- Skeleton of a robot's tilting head, about 2.2 kg in all. Datum: middle of the tilt axis; x left, y back, z up.
- Display, 229 x 149: its back lies at y -112, centred at z -13. Cameras sit above and below it on the same plane, at z 80, 75 and -108. Their leads have plugs already fitted. M3 screws hold them from behind, at (x, z) = (±42, 80), (±80, 75), (±94, 75) and (±28, -112).
- Face cover, round the display: four 2.9 mm tapping screws from behind, at (x, z) = (±63, 80) and (±72, -100).
- Computer behind the display: holes 126 x 78, centred at z -8.
- Left support at x 110: a 28 mm hub passes through; three M3 on radius 19.5. Right support: a 20 mm hub; three M3 on radius 14.5.
- Side covers: M3 at (y, z) = (-27, ±17), (32, 0). Projector shelf: M3 at y 51, z ±9.
- A fixed yoke stands inside: legs from x 95 to 98 on each side, 46 wide. The head must stop against it 1 degree beyond level and beyond 28 degrees up, at up to 3 N m.
- 2,000 a year.

Display, computer and both supports need one stiff piece between them, and it sits high on a robot that can tip. So I use 2 mm aluminium, laser-cut and bent: a web at y -112 with two arms, 52 mm high, running back to y 59 outside the yoke.

The web takes the display in front and the computer on standoffs behind. Large windows lighten it. The slots for the camera leads are open at the web's edge, so a lead is laid in sideways with its plug on. The sheet is too thin for threads, so clinch nuts take the support and cover screws.

The stops cost no extra parts. Two lugs under each arm are bent inward to x 95.5, across the yoke's legs. They are placed to meet the legs' edges at -1 and 29 degrees. At 30 mm below the axis, 3 N m makes 100 N. On a single lug 10 mm wide, loaded edgewise 11.5 mm from its root, that is about 35 MPa in its flat part. The bend up to the arm fares worse, because it is twisted: 100 N at 12.25 mm from the arm's middle makes 1,225 N mm, and in a section of 10 x 2 that is about 105 MPa of shear, as bad as 180 MPa in tension. 5052-H32 sheet is only sure to hold 160.

So a front lug that lands alone can give at the level stop. Before the part is made, the front lugs must become 20 mm wide, growing forward from the same stop edge; that brings them to about 85 MPa. The rear lugs meet the legs 47 mm below the axis, with 64 N, and at about 115 MPa they can stay 10 mm wide.

The model, in CadQuery:

```python
"""Head frame. Its web backs the display and carries cameras and computer; its arms hang on the clutch (left) and the pivot (right), and carry the stop lugs."""

import math
import cadquery as cq

CLEAR = {2: 2.4, 2.2: 2.6, 2.9: 3.3, 3: 3.4, 3.5: 4.0, 4: 4.5, 6: 6.4}  # clearance holes
CLINCH = {3: 4.2, 4: 5.4}  # holes for self-clinching nuts, wherever the sheet is thinner than the screw
SCREEN_Y = -122
DISPLAY = (229, 149, 8)
GASKET_GAP = 1
BROW_Z = 80
BROW_SIDE_X = 87
BROW_SIDE_Z = 75
CHIN_LENS_Z = -108
FACE_SCREWS = [(-63, 80), (63, 80), (-72, -100), (72, -100)]
EAR_SCREWS = [(-27, -17), (-27, 17), (32, 0)]
PLATE = 3
SHEET = 2
STANDOFF_D = 4.2
CLUTCH_WASHER_D = 28
YOKE_X = 98
YOKE_W = 46
FRAME_X, FRAME_Y, FRAME_ARM_H, FRAME_REAR_Y = 110, SCREEN_Y + 1 + GASKET_GAP + DISPLAY[2], 52, 59
PIVOT_HUB_D = 20
PIVOT_SCREW_R = 14.5
CLUTCH_SCREW_R = 19.5
TILT_TRAVEL, TILT_OVERRUN, TILT_STOP_W = 28, 1, 10  # lugs on the head frame meet the yoke's legs just past each end of the range
SHELF_SCREWS = [(51, -9), (51, 9)]
COMPUTER_Z = -8
COMPUTER_PITCH = (126, 78)
BROW_SCREW_X, MODULE_SCREW_PITCH, MICROPHONE_SCREWS, LEAD_SLOT = 42, 14, [(-28, -112), (28, -112)], (20, 5)
SIDES = (-0.5, 0.5)
COMPUTER_SCREWS = [(i * COMPUTER_PITCH[0], COMPUTER_Z + j * COMPUTER_PITCH[1]) for i in SIDES for j in SIDES]
MODULE_SCREWS = [(x + s * MODULE_SCREW_PITCH, BROW_SIDE_Z) for x in (-BROW_SIDE_X, BROW_SIDE_X) for s in SIDES]
CAMERA_LEADS = [(0, BROW_Z - 3), (-BROW_SIDE_X, BROW_SIDE_Z), (BROW_SIDE_X, BROW_SIDE_Z), (0, CHIN_LENS_Z)]


def polar(r, degrees):
    return r * math.cos(math.radians(degrees)), r * math.sin(math.radians(degrees))


def front_plane(y):
    return cq.Workplane("XZ", origin=(0, y, 0))


def channel_block(half_width, front, radius):
    """A block from front to the arms' rear ends, with its two front corners rounded."""
    return (
        cq.Workplane("XY")
        .box(2 * half_width, FRAME_REAR_Y - front, FRAME_ARM_H, centered=(True, False, True))
        .translate((0, front, 0))
        .edges("|Z and <Y")
        .fillet(radius)
    )


def rounded_slab(width, height, radius, places):
    """Rounded rectangles through the web."""
    return (
        front_plane(FRAME_Y + SHEET)
        .pushPoints(places)
        .rect(width, height)
        .extrude(SHEET)
        .edges("|Y")
        .fillet(radius)
    )


def drilled(plane, holes, depth):
    """Round holes (diameter, places) right through, square to a plane."""
    for d, places in holes:
        plane = plane.pushPoints(places).circle(d / 2)
    return plane.extrude(depth, both=True)


PIVOT_SCREWS = [polar(PIVOT_SCREW_R, a) for a in (30, 150, 270)]
CLUTCH_SCREWS = [polar(CLUTCH_SCREW_R, a) for a in (0, 120, 240)]


def tilt_stop_y(edge, look_up):
    """Where a lug under the frame's arm must end, to meet an edge of the yoke's leg at that tilt."""
    angle = math.radians(look_up)
    return round((edge + (FRAME_ARM_H / 2 + 2 * SHEET) * math.sin(angle)) / math.cos(angle), 1)


side, arm = FRAME_X - SHEET / 2, FRAME_ARM_H / 2
half = [(48, -120), (82, -106), (100, -80), (100, 80), (70, 90)]

frame = (
    channel_block(FRAME_X, FRAME_Y, 2 * SHEET)
    .cut(channel_block(FRAME_X - SHEET, FRAME_Y + SHEET, SHEET))
    .edges("|X and >Y")
    .fillet(4)
)

low = -arm - 2 * SHEET
tip = YOKE_X - PLATE + 0.5
for y in (tilt_stop_y(-YOKE_W / 2, -TILT_OVERRUN) - TILT_STOP_W, tilt_stop_y(YOKE_W / 2, TILT_TRAVEL + TILT_OVERRUN)):
    lug = (
        front_plane(y + TILT_STOP_W)
        .moveTo(FRAME_X, 5 - arm)
        .lineTo(FRAME_X, -arm)
        .tangentArcPoint((FRAME_X - 2 * SHEET, low), relative=False)
        .lineTo(tip, low)
        .lineTo(tip, low + SHEET)
        .lineTo(FRAME_X - 2 * SHEET, low + SHEET)
        .tangentArcPoint((FRAME_X - SHEET, -arm), relative=False)
        .lineTo(FRAME_X - SHEET, 5 - arm)
        .close()
        .extrude(TILT_STOP_W)
    )
    frame = frame.union(lug).union(lug.mirror("YZ"))

outline = (
    front_plane(FRAME_Y + SHEET)
    .polyline(half + [(-x, z) for x, z in reversed(half)])
    .close()
    .extrude(SHEET)
    .edges("|Y")
    .fillet(5)
)
lead_slots = (
    front_plane(FRAME_Y + SHEET)
    .pushPoints([(x, z + math.copysign(LEAD_SLOT[0] / 2, z)) for x, z in CAMERA_LEADS])
    .slot2D(LEAD_SLOT[0] + LEAD_SLOT[1], LEAD_SLOT[1], 90)  # open at the web's edge: a module's lead is laid in from there, with its plug on
    .extrude(SHEET)
)
frame = (
    frame.union(outline)
    .cut(rounded_slab(110, 66, 6, [(0, COMPUTER_Z)]))
    .cut(rounded_slab(150, 24, 6, [(0, 52), (0, -74)]))
    .cut(lead_slots)
)

frame = frame.cut(drilled(front_plane(FRAME_Y), [(CLEAR[2.9] + 0.1, FACE_SCREWS + [(x, BROW_Z) for x in (-BROW_SCREW_X, BROW_SCREW_X)] + MICROPHONE_SCREWS),
                                                 (CLEAR[3], MODULE_SCREWS), (STANDOFF_D, COMPUTER_SCREWS)], 5))
for x, hub, screws in ((side, CLUTCH_WASHER_D + 0.6, CLUTCH_SCREWS), (-side, PIVOT_HUB_D + 0.2, PIVOT_SCREWS)):
    frame = frame.cut(drilled(cq.Workplane("YZ", origin=(x, 0, 0)),
                              [(hub, [(0, 0)]), (CLINCH[3], screws + EAR_SCREWS), (CLEAR[3], SHELF_SCREWS)], 5))

result = frame
```
